- Foot member on one side of a floor-standing laboratory furnace. It joins two posts, three cross rails and two castor plates.
- Datum: the front post's axis. The rear post stands 340 behind it.
- Cross rails meet the inner side, centred 180 ahead, 85 behind and 340 behind.
- Posts and cross rails are 60 × 60, with four M8 threads in the end, at ±15 both ways.
- A castor plate bolts underneath at each end with two M8 screws, ±15 from the rail's middle line, 125 ahead and 285 behind.
- Load: up to 1,200 N of the furnace's weight when it is tilted sideways.
- The frame must be squared during assembly, with hand tools.
- Dry laboratory floor; 80 a year.

All neighbours use lines at ±15, so a 60 × 60 slotted profile with two 8 mm slots a face meets them without machined seats. Anodised 6063-T6 is sawn to 580: 30 mm beyond the centres of the first and last cross rails, which gives their ends full support.

The M8 end screws of posts and cross rails slide with their heads in the slots, so each joint can be moved until the frame is square. A key must then reach the heads. Four 7 mm holes go right through the rail at each joint, 20 in all, upright for the posts and level for the cross rails. A 5 mm hexagon key is 5.8 over its corners and would pass a 6 mm hole, but with only 0.1 mm to spare each way. A joint that is moved further couldn't be tightened, so the frame couldn't be squared. 7 mm lets each joint move 0.6 mm each way and still clears the slots' 8.2 mm mouths.

The castor plates' screws take nuts in the lower slots, so they need no holes here. Sawing and jig drilling are the only shaping steps.

CAD program (CadQuery, mm):

```python
"""Base rail, along z from its front end, with y upright; the front post's axis is at z = 210.

BASE_Y, POST_Y, WALL_Y and CROSS_Y count backward from a line 130 ahead of that axis.
"""

import cadquery as cq

PROFILE = 60
SLOT = 15
SLOT_LIP = 2
SLOT_DEPTH = 9.25
CORE_D = 6.8
KEY_D = 7  # a 5 mm key, 5.8 over its corners, still reaches a joint moved 0.6 either way
SLOT_MOUTH = 8.2
CORE_BOSS = 11.4
SLOT_ROOM = (16.5, 5)
SLOT_FLOOR = 8
HALF = PROFILE / 2
SLOTS = (-SLOT, SLOT)
CORES = [(a, b) for a in SLOTS for b in SLOTS]
BASE_Y = -80
BASE_L = 580
POST_Y = 130
WALL_Y = 185  # front face of the cross rail centred 85 behind the front post
CROSS_Y = WALL_Y + HALF


def mirrored(points):
    """A whole outline from its right half."""
    return [*points, *[(-x, y) for x, y in reversed(points)]]


def profile_bar(length):
    """Light slotted profile, 60 x 60."""
    slot = mirrored([(SLOT_MOUTH / 2, 0), (SLOT_MOUTH / 2, SLOT_LIP), (SLOT_ROOM[0] / 2, SLOT_LIP), (SLOT_ROOM[0] / 2, SLOT_ROOM[1]), (SLOT_FLOOR / 2, SLOT_DEPTH)])
    hollow = [(0, -1), *mirrored([(SLOT, SLOT - 0.4), (5.25, 24.4), (5.25, 28.3)])]

    side = cq.Workplane("XY").polyline(hollow).close()
    for line in SLOTS:
        side = side.polyline([(line + u, HALF - depth) for u, depth in slot]).close()
    side = side.extrude(length)

    bar = cq.Workplane("XY").rect(PROFILE, PROFILE).extrude(length).edges("|Z").fillet(2)
    for turn in range(4):
        bar = bar.cut(side.rotate((0, 0, 0), (0, 0, 1), 90 * turn))

    corners = cq.Workplane("XY").rarray(PROFILE - 6.8, PROFILE - 6.8, 2, 2).rect(3.6, 3.6).extrude(length)
    bosses = cq.Workplane("XY").pushPoints(CORES).circle(CORE_BOSS / 2).extrude(length)
    cores = cq.Workplane("XY").pushPoints(CORES).circle(CORE_D / 2).extrude(length)
    return bar.cut(corners).union(bosses).cut(cores)


def key_holes(middles, plane):
    """Holes on the slot lines, through which a key reaches the end screws of a joining rail."""
    return (
        cq.Workplane(plane)
        .pushPoints([(a, z + b) for z in middles for a, b in CORES])
        .circle(KEY_D / 2)
        .extrude(HALF, both=True)
    )


def make_base_rail():
    return (
        profile_bar(BASE_L)
        .cut(key_holes([POST_Y - BASE_Y, BASE_L - HALF], "XZ"))
        .cut(key_holes([HALF, CROSS_Y - BASE_Y, BASE_L - HALF], "YZ"))
    )


result = make_base_rail()
```
